- Handhold on the back of a drum clamp that slides on a post. The user lifts the clamp by it to change its height.
- Datum: the rear face of the clamp's sleeve.
- It lies on the level top edge of an upright web, 12.7 mm thick, which runs from 2.5 to 81 mm behind the datum. The web has an M8 thread in that edge, 52 mm behind the datum.
- The upper part of the sleeve slides 38 mm up and down past the plate's front edge.
- A fixed part of the carriage stands 84.8 mm behind the datum.
- The clamp weighs about 4 kg; allow 200 N for a firm tug.
- Gloved hands, wet stores.
- 400 a year.

Fingers need an edge on each side of the web. A plate 60 mm wide gives them 23.6 mm a side. Its length follows the web, from 2.5 to 81 mm: the front gap keeps it off the sliding sleeve, and 3.8 mm remain to the carriage behind.

The tug is small. Even 200 N on one outer edge bends the plate with only 200 × 23.6 = 4.7 Nm, spread along the web. Plate 6.35 mm thick is stiff and pleasanter to hold than thin sheet. The corners have a 4 mm radius, and tumbling takes the burr off the laser-cut edges.

S235 is enough, zinc plated against the wet. One 9 mm hole, 52 mm behind the datum, takes an M8 screw. A single screw resists twisting only by friction; for a straight lift by hand I accept that.

CAD program (CadQuery, mm):

```python
"""Grip plate."""

import cadquery as cq

PLATE = 6.35
FLOAT_GAP = 2.5
GRIP_L = 81
GRIP_W = 60
GRIP_BOLT = 52

thickness = PLATE

result = (
    cq.Workplane("XY")
    .center(0, (FLOAT_GAP + GRIP_L) / 2)
    .rect(GRIP_W, GRIP_L - FLOAT_GAP)
    .extrude(thickness)
    .edges("|Z")
    .fillet(4)
    .cut(cq.Workplane("XY").center(0, GRIP_BOLT).circle(9 / 2).extrude(thickness))
)
```
